Design the pin that carries one roller on a sliding link. The link works the contacts of a manual changeover switch and has three such rollers: two follow a cam on the handle shaft, one runs in a guide slot.

The link is steel, 4 mm thick, with a reamed 6 mm hole. Another part passes 0.2 mm from its far face, so nothing may stand out there. On the near face the roller overhangs. It is 16 mm in diameter and 4 mm thick, with a 7.1 mm bore; it must turn freely and stay on. There is 6.1 mm of room in front of that face. At the guide slot, 16.2 mm wide, the pin's outer end has to pass through at assembly.

The worst load comes when someone forces the handle with 15 N m against welded contacts. At a lever of 16.3 mm that puts about 920 N across the roller.

Greased, indoors; 60,000 a year.

This is a short overhung axle with a hard running face, needed in large numbers. It is cold headed in 16MnCr5, case hardened and ground.

Three steps do the work. The shank is 6.03 mm and is pressed into the link's 6 mm hole; at 4 mm long it ends level with the far face. The axle is 7 mm, so its shoulder stops the press stroke and sets the roller's room without a gauge. It is 4.2 mm long, which gives the 4 mm roller 0.2 mm of end play. The head, 10 mm across and 1.4 mm thick, keeps the roller on and still passes through the 16.2 mm slot. The pin stands 5.6 mm out of the link, 0.5 mm less than the room.

The weakest section is the shank at the link's face. There 920 N at 2.1 mm gives 1,930 N mm, or about 91 N/mm² on 6 mm.

The model, in build123d:

```python
"""Roller pin."""

from build123d import *

PLAY = 0.2
TIGHT = 0.03
LINK_T = 4
ROLLER_H = 4
AXLE_D = 7
SHANK_D = 6
HEAD_T = 1.4


def pin_profile(z, *steps):
    """The half section of a pin that starts at z, from its steps (diameter, length); both ends have a lead."""
    profile, lead = [], 0.4
    for d, length in steps:
        profile += [(d / 2, z), (d / 2, z + length)]
        z += length
    (r0, z0), *middle, (r1, z1) = profile
    return [(0, z0), (r0 - lead, z0), (r0, z0 + lead), *middle, (r1, z1 - lead), (r1 - lead, z1), (0, z1)]


ROLLER_PIN_PROFILE = pin_profile(-LINK_T, (SHANK_D + TIGHT, LINK_T), (AXLE_D, ROLLER_H + PLAY), (AXLE_D + 3, HEAD_T))
profile = ROLLER_PIN_PROFILE

with BuildPart(mode=Mode.PRIVATE) as piece:
    with BuildSketch(Plane.XZ):
        Polygon(*profile, align=None)
    revolve(axis=Axis.Z)

result = piece.part
```
